A table-top robot arm stands on this part, which passes up to 110 N m of tilt or twist into the stand. Heights count from the stand. Below: four M6 bolts on a 110 mm circle at 45° to the cable, tightened from above, and two 5 mm dowels on that circle at ±90°. Above: the first joint's spigot, Ø78.96 and 9 long, enters a port whose face lies at 91.85. Ten M4 radial countersunk screws hold it, 4.5 below that face, the first over the cable; a 3 mm pin at 18° stands 2 mm proud of the spigot. Sealing rings slide over the port at Ø84.6. A Ø7.5 cable leaves sideways at height 9 in a rubber grommet, 14 wide with an Ø18 collar 50 mm out. Its earth core and screen each need an M3 screw inside, with a Ø6 serrated washer between lug and base. A Ø100 × 2 cover with a foam gasket, 77.5 to 84.5, closes the underside with four M3 screws on Ø92 from 20°. Its tongue, 13.4 wide and reaching 62 mm out, keeps the grommet in its slot. Foot within 150 mm, IP54, 4,000 a year.

The foot must reach past the bolt circle, while the port above is only Ø84.6. So the shape is a Ø128 foot, 20 mm high, and a cone up to the port. It is hollow for the cable, and 4,000 a year justify forging it as a cup rather than boring it from solid bar. The 6061-T6 blank is turned all over, milled from both sides and anodised.

The arm turns to every side, and tilt straight over one bolt loads it with 110,000 / (2 × 55) = 1,000 N, and twist each dowel with about 1,000 N. Four vee pockets in the cone open outward by 110°, so a key reaches the bolts. Their heads sit in Ø11 counterbores on 17.5 mm of metal.

The cavity narrows at a height of 70 mm to a Ø50 throat. That ledge takes the two earth screws, out of the weather. Anodising insulates, so the ledge is masked round both holes and stays bare over Ø8 for the washers. The cable's slot is open downward, so the grommet goes in from below with the cable, and a round pocket stops it from being pulled out. A 2.3 mm recess keeps the cover clear of the stand.

The part in build123d (millimetres):

```python
"""Base. The cable leaves along X."""

import functools
import math
from dataclasses import dataclass
from build123d import *

SHOULDER_HEIGHT = 151.85
PITCH = {2: 0.4, 2.5: 0.45, 3: 0.5, 4: 0.7, 6: 1, 8: 0.5, 20: 0.5}
CLEARANCE_HOLE = {2: 2.2, 2.5: 2.9, 3: 3.4, 4: 4.5, 6: 6.6}
SUNK_HEAD = {3: 5.6, 4: 7.5, 6: 11}  # DIN 965
SINK = 0.2  # countersunk heads lie so far under the face
RUN_OUT = 2  # pitches drilled beyond a blind thread
POINT = 0.3  # length of a drill's point, in diameters
GAP = 0.3  # between two links, under the band
BAND_STEP = 1.2  # a port's lip is turned down by this for the two rings
LEAD_IN = 0.4
POST_INSET = 7  # standoffs and cap screws, from the outside
PIN_INSET, PIN_ANGLE = 9, 120  # brake pin
PIN_NECK = 1.8
END_TURNS, STATOR_DROP = 3.5, 2.5
BEARING_RELIEF = 0.4
SEAL_STOP = 0.8
NOSE_SEAL = (13, 19, 3)
MOUTH_DEPTH = 1.1
STAR_Z = 5.6
STAR_T = 1.5
THRUST_T = 0.6
DISC_Z, DISC_RESERVE = STAR_Z + STAR_T + THRUST_T, 0.25  # the disc spring stands half a turn of its nut short of flat
GASKET_SQUEEZED = 2.05


@dataclass(frozen=True)
class Size:
    """One size of joint. Z is its axis, toward the cap; the port lies along X."""
    name: str
    r: float  # barrel
    port: float  # axis to the port's face
    out: float  # port's axis to the output end
    lip: float  # length of the port's lip
    bore: float  # radius of the port's bore
    rim: float  # height of the slanted rim on the axis
    slant: float
    crown: float  # height of the cap's top on the axis
    crown_slant: float
    spread: float  # two cap screws stand so many degrees beside the port, the third opposite
    deck: float
    seam_screw: float
    seam_count: int
    gear_r: float
    spline_r: float
    flex_r: float
    spline_depth: float  # output end to the crossed roller bearing
    gear_depth: float  # output end to the web
    web: float
    gear_screw: float
    gear_count: int
    gear_screw_length: float
    flange_screw_length: float
    stator_r: float
    stack: float
    rotor_r: float
    bearing: tuple
    seal: tuple
    disc: tuple  # the brake's disc spring: thickness and free height
    star_root: float  # width of the star's arms at its ring
    flange_ring: float  # bores of the O-rings under the circular spline and on the flexspline's brim
    brim_ring: float

    end = property(lambda s: -s.out)
    floor = property(lambda s: s.end + s.gear_depth)
    bearing_z = property(lambda s: s.floor + s.seal[2] + SEAL_STOP + BEARING_RELIEF)
    hub_top = property(lambda s: s.bearing_z + s.bearing[2])
    stack_z = property(lambda s: s.deck - STATOR_DROP - END_TURNS - s.stack)
    spline_z = property(lambda s: s.end + 0.5)
    flange_z = property(lambda s: s.end - GAP - s.lip)
    cam_top = property(lambda s: s.end + s.spline_depth + 4)
    cam_seat = property(lambda s: s.bearing[0] / 2 - 1)
    cam_flat = property(lambda s: s.cam_seat - 0.7)
    rotor_seat = property(lambda s: s.bearing[0] / 2 + 1)
    tube_z = property(lambda s: s.flange_z + MOUTH_DEPTH)
    nose_z = property(lambda s: s.spline_z - NOSE_SEAL[2])
    nut_z = property(lambda s: DISC_Z + s.disc[0] + DISC_RESERVE)
    notch_depth = property(lambda s: (s.lip + KEY_D) / 2 + 0.3)
    lip_r = property(lambda s: s.r - BAND_STEP)
    gear_circle = property(lambda s: s.gear_r - s.gear_screw)
    spline_circle = property(lambda s: s.spline_r - s.gear_screw)
    plate_r = property(lambda s: s.r - 3.8)
    board_r = property(lambda s: s.r - 3.1)
    star_r = property(lambda s: s.r - PIN_INSET - PIN_NECK / 2 - 0.5)
    cap_seat = property(lambda s: s.rim + GASKET_SQUEEZED / math.cos(math.radians(s.slant)))
    post_angles = property(lambda s: (s.spread, 180, -s.spread))
    posts = property(lambda s: [polar(s.r - POST_INSET, a) for a in s.post_angles])
    pin = property(lambda s: polar(s.r - PIN_INSET, PIN_ANGLE))
    gear_holes = property(lambda s: circle_of(s.gear_circle, s.gear_count, 0 if s.gear_count == 8 else 180 / s.gear_count))
    spline_holes = property(lambda s: circle_of(s.spline_circle, s.gear_count, 180 / s.gear_count))
    rim_plane = property(lambda s: Plane((0, 0, s.rim)).rotated((0, -s.slant, 0)))


LARGE = Size("Large", r=43.5, port=60, out=59.7, lip=9, bore=39.5, rim=32.6, slant=18, crown=53.5, crown_slant=8, spread=60,
             deck=1.5, seam_screw=4, seam_count=10, gear_r=40, spline_r=30, flex_r=21.8, spline_depth=7, gear_depth=22, web=6,
             gear_screw=3, gear_count=12, gear_screw_length=20, flange_screw_length=12,
             stator_r=30, stack=16, rotor_r=18, bearing=(20, 32, 7), seal=(20, 26, 4), disc=(0.55, 1.35), star_root=5, flange_ring=45, brim_ring=65)
KEY_D = 3
KEY_NOTCH = 3.1
BASE_D, BASE_FOOT, BASE_CONE = 128, 20, 74
BASE_HEIGHT = SHOULDER_HEIGHT - LARGE.out - GAP
BASE_MOUTH, BASE_ROOM, BASE_THROAT, BASE_LEDGE_Z = 38.5, 34, 25, 70
EARTH_CIRCLE = 59
EARTH_TAP = 6
BASE_CIRCLE, BASE_BOLT, BASE_COUNTERBORE, BASE_DOWEL, BASE_DOWEL_DEPTH = 110, 6, 11, 5, 8
POCKET_FLOOR, POCKET_ROOT, POCKET_R, POCKET_OPENING, BOLT_SEAT = 24, 47, 9, 110, 17.5
COVER_D = 100
COVER_RECESS = 2.3
COVER_CIRCLE = 92
COVER_TAP = 7.5
BASE_GASKET_SEAT = 42.5
BASE_GASKET_TOP = COVER_RECESS + 1.35
SLOT_W = 14
SLOT_H = 16
SLOT_KEY_X = 50
SLOT_KEY_D = 18


def polar(r, angle):
    return r * math.cos(math.radians(angle)), r * math.sin(math.radians(angle))


def circle_of(r, count, first=0):
    return [polar(r, first + 360 * k / count) for k in range(count)]


def section(points):
    """Half section for a revolve about Z: corners (r, z), or (r, z, radius) where it is rounded."""
    with BuildSketch(Plane.XZ) as sketch:
        with BuildLine():
            Polyline(*[p[:2] for p in points], close=True)
        make_face()
        for r, z, radius in (p for p in points if len(p) == 3):
            fillet(sketch.vertices().sort_by_distance((r, z, 0))[0], radius)
    return sketch.sketch


def turned(points):
    with BuildPart() as piece:
        revolve(section(points), Axis.Z)
    return piece.part


@functools.cache
def drilled(d, depth):
    """A drilled hole with its point, from z = 0 down."""
    return turned([(0, 0), (d / 2, 0), (d / 2, -depth), (0, -depth - POINT * d)])


@functools.cache
def tapped(d, depth):
    """A tapped hole with its run-out, from z = 0 down."""
    core, bottom = (d - PITCH[d]) / 2, depth + RUN_OUT * PITCH[d]
    return turned([(0, SINK), (d / 2, SINK), (d / 2, -depth), (core, -depth), (core, -bottom), (0, -bottom - 2 * POINT * core)])


@functools.cache
def countersunk(d, depth):
    """A close clearance hole for a DIN 965 head, from z = 0 down."""
    mouth, hole = SUNK_HEAD[d] / 2 + SINK, d / 2 + 0.1
    return turned([(0, 1), (mouth + 1, 1), (hole, hole - mouth), (hole, -depth), (0, -depth)])


def radial(r, z, count, first=0):
    """Places round Z, each with its own Z pointing outward."""
    return [Rot(0, 0, first + 360 * k / count) * Pos(r, 0, z) * Rot(0, 90, 0) for k in range(count)]


def lip_holes(s):
    return radial(s.lip_r, -s.lip / 2, s.seam_count)


def key_notch(s):
    """The notch in a port's lip that the spigot's pin slides into."""
    with BuildPart() as notch:
        with PolarLocations(s.bore + 1, 1, 180 / s.seam_count):
            Box(6, KEY_NOTCH, 2 * s.notch_depth)
    return notch.part


def lip_outline(s, z):
    """A turned port with its face at z, from the outside over the lip to the bore's floor."""
    return [(s.lip_r, z - s.lip), (s.lip_r, z), (s.bore + LEAD_IN, z), (s.bore, z - LEAD_IN), (s.bore, z - s.lip)]


def base_outline():
    return [(COVER_D / 2 + 0.2, 0), (BASE_D / 2 - 0.5, 0), (BASE_D / 2, 0.5), (BASE_D / 2, BASE_FOOT, 6), (LARGE.r, BASE_CONE, 20),
            (LARGE.r, BASE_HEIGHT - LARGE.lip), *lip_outline(LARGE, BASE_HEIGHT), (BASE_THROAT, BASE_HEIGHT - LARGE.lip),
            (BASE_THROAT, BASE_LEDGE_Z), (BASE_ROOM, BASE_LEDGE_Z), (BASE_MOUTH, BASE_GASKET_TOP), (BASE_GASKET_SEAT, BASE_GASKET_TOP),
            (BASE_GASKET_SEAT, COVER_RECESS), (COVER_D / 2 + 0.2, COVER_RECESS)]


def bolt_pocket():
    """The vee over one base bolt, opening along X."""
    half = POCKET_OPENING / 2
    apex = POCKET_ROOT + POCKET_R - POCKET_R / math.sin(math.radians(half))
    x, y = polar(45, half)
    with BuildSketch() as sketch:
        Polygon((apex, 0), (apex + x, -y), (apex + x, y), align=None)
        fillet(sketch.vertices().sort_by(Axis.X)[0], POCKET_R)
    return sketch.sketch


BASE_BOLTS = circle_of(BASE_CIRCLE / 2, 4, 45)
BASE_DOWELS = circle_of(BASE_CIRCLE / 2, 2, 90)
COVER_HOLES = circle_of(COVER_CIRCLE / 2, 4, 20)
EARTH_HOLES = circle_of(EARTH_CIRCLE / 2, 2, 90)

with BuildPart() as piece:
    revolve(section(base_outline()), Axis.Z)
    with BuildSketch(Plane.XY.offset(POCKET_FLOOR)):
        with PolarLocations(0, 4, 45):
            add(bolt_pocket())
    extrude(amount=BASE_CONE, mode=Mode.SUBTRACT)
    with Locations([Pos(x, y, POCKET_FLOOR) for x, y in BASE_BOLTS]):
        CounterBoreHole(CLEARANCE_HOLE[BASE_BOLT] / 2, BASE_COUNTERBORE / 2, POCKET_FLOOR - BOLT_SEAT)
    with Locations((BASE_D / 2 - 10, 0, 0)):
        Box(40, SLOT_W, 2 * SLOT_H, mode=Mode.SUBTRACT)
    with Locations((SLOT_KEY_X, 0, 0)):
        Cylinder(SLOT_KEY_D / 2, 2 * SLOT_H, mode=Mode.SUBTRACT)
    with Locations([Pos(x, y, BASE_LEDGE_Z) * Rot(180, 0, 0) for x, y in EARTH_HOLES]):
        add(tapped(3, EARTH_TAP), mode=Mode.SUBTRACT)
    with Locations([Pos(x, y, 0) * Rot(180, 0, 0) for x, y in BASE_DOWELS]):
        add(drilled(BASE_DOWEL - 0.2, BASE_DOWEL_DEPTH + 1), mode=Mode.SUBTRACT)
        Hole(BASE_DOWEL / 2, BASE_DOWEL_DEPTH)
    with Locations([Pos(x, y, COVER_RECESS) * Rot(180, 0, 0) for x, y in COVER_HOLES]):
        add(tapped(3, COVER_TAP), mode=Mode.SUBTRACT)
    with Locations((0, 0, BASE_HEIGHT)):
        add(key_notch(LARGE), mode=Mode.SUBTRACT)
        with Locations(lip_holes(LARGE)):
            add(countersunk(LARGE.seam_screw, 4), mode=Mode.SUBTRACT)

result = piece.part
```
